Where a rope sheath and a cable leave the top of a back-worn equipment cover, rain must be kept out. Distances are rearward from the back plate's rear face, in mm.

- The opening is a notch in the cover's roof, 22 wide. It reaches from the roof's front edge at −6 back to 23.
- In front the roof's upper face is 6 above the plate's top edge, on which the seal may rest. It curves down rearward, to about 3 above that edge at the notch's rear.
- On the notch's centre line stand a sheath end, 7.5 across, at 12, and a cable, 4 across, at 3.
- Both are already in place, with larger ends, when the seal is fitted. It must come off again for a sheath change.
- Slight movement of both; −40 to 70 °C.
- 50 a year.

A soft block that is larger than its hole seals without a clamp, so this is closed-cell foam, cut from 6 mm sheet. On the plate's edge its top comes level with the roof in front. At the notch's rear, where the roof is lower, it stands about 3 mm proud, and the roof's rim still presses on foam.

It is 25.6 wide and reaches back to 24.8, so the notch squeezes it by 1.8 mm at each side and at the rear. In front it ends with the roof's edge at −6. The corners are rounded by 2 mm.

The two holes are 7.1 and 3.6 across, 0.4 under what passes through them, so the foam grips and follows small movements. Because sheath and cable are already there, a slit runs from the front edge through the cable's hole to the sheath's. The seal is opened, put round both, and closes by itself.

CAD program (build123d, mm):

```python
"""Roof seal right."""

from build123d import *

PACK_X = 200
FERRULE_D = 7.5
WINCH_X = 232
DRUM_D = 40
ROPE_X = WINCH_X - DRUM_D / 2
SHEATH_STOP_D = 16
PACK_EAVE = 6  # the roof is closed, and reaches so far forward over the back plate's edge; the warm air leaves under it
ROOF_NOTCH, ROOF_SEAL_T, ROOF_SEAL_SQUEEZE, ROOF_SEAL_GRIP = (SHEATH_STOP_D + 6, 23), 6, 1.8, 0.2  # a foam seal fills the notch round each sheath
STOP_CABLE_D, STOP_CABLE_X = 4, PACK_X + 3


def roof_seal(*holes):
    """x runs rearward from the back plate; it is slit from the front, to go round what passes it."""
    wide, deep = ROOF_NOTCH
    with BuildPart() as p:
        with BuildSketch():
            with Locations((-PACK_EAVE, 0)):
                RectangleRounded(PACK_EAVE + deep + ROOF_SEAL_SQUEEZE, wide + 2 * ROOF_SEAL_SQUEEZE, 2, align=(Align.MIN, Align.CENTER))
                Rectangle(PACK_EAVE + ROPE_X - PACK_X, 0.3, align=(Align.MIN, Align.CENTER), mode=Mode.SUBTRACT)
            for x, d in holes:
                with Locations((x - PACK_X, 0)):
                    Circle(d / 2 - ROOF_SEAL_GRIP, mode=Mode.SUBTRACT)
        extrude(amount=ROOF_SEAL_T)
    return p.part


result = roof_seal((ROPE_X, FERRULE_D), (STOP_CABLE_X, STOP_CABLE_D))
```
